Drivers of a radio-controlled buggy set its ride height by moving the upper seat of each shock spring. This part is that seat. Each car has four shocks: 120,000 a year.

- Shock body: 12 mm across, with a 0.75 mm pitch thread from 9.8 to 24 mm below the shock's top ball.
- Cap: ends at 15 mm.
- Spring: 15 mm outside, 1.2 mm wire. At the softest setting its top end lies at 17.7 mm.
- A flat plate stands 14 mm from the shock's axis.
- Spring force: up to 100 N.
- Turned by bare fingers; must hold its setting in dust and damp.

At the softest setting there is 2.7 mm between cap and spring, so the ring is 2.5 mm thick. That gives 3.3 turns of thread, ample for 100 N. From there it can travel about 6 mm down the body, and each turn adds 0.75 mm of preload.

The outside is 16 mm. With 0.3 mm chamfers, the flat face reaches 15.4 mm, so the whole end coil is supported. The rim stands 0.5 mm proud of the spring for the fingers and stays 6 mm clear of the plate.

I turn it from 6061-T6 tube, which leaves little to bore out, then thread, knurl and anodise it. Aluminium keeps it light, and the anodising stands up to damp. The spring's push on the thread holds the setting.

The model, in CadQuery:

```python
"""Preload ring. z = 0 is its upper face, 15.2 mm below the shock's top ball at the softest setting; z runs down the shock."""

import cadquery as cq

BODY_D = 12

result = (
    cq.Workplane("XZ")
    .polyline([(BODY_D / 2, 0), (7.7, 0), (8, 0.3), (8, 2.2), (7.7, 2.5), (BODY_D / 2, 2.5)])
    .close()
    .revolve(360, (0, 0, 0), (0, 1, 0))
)
```
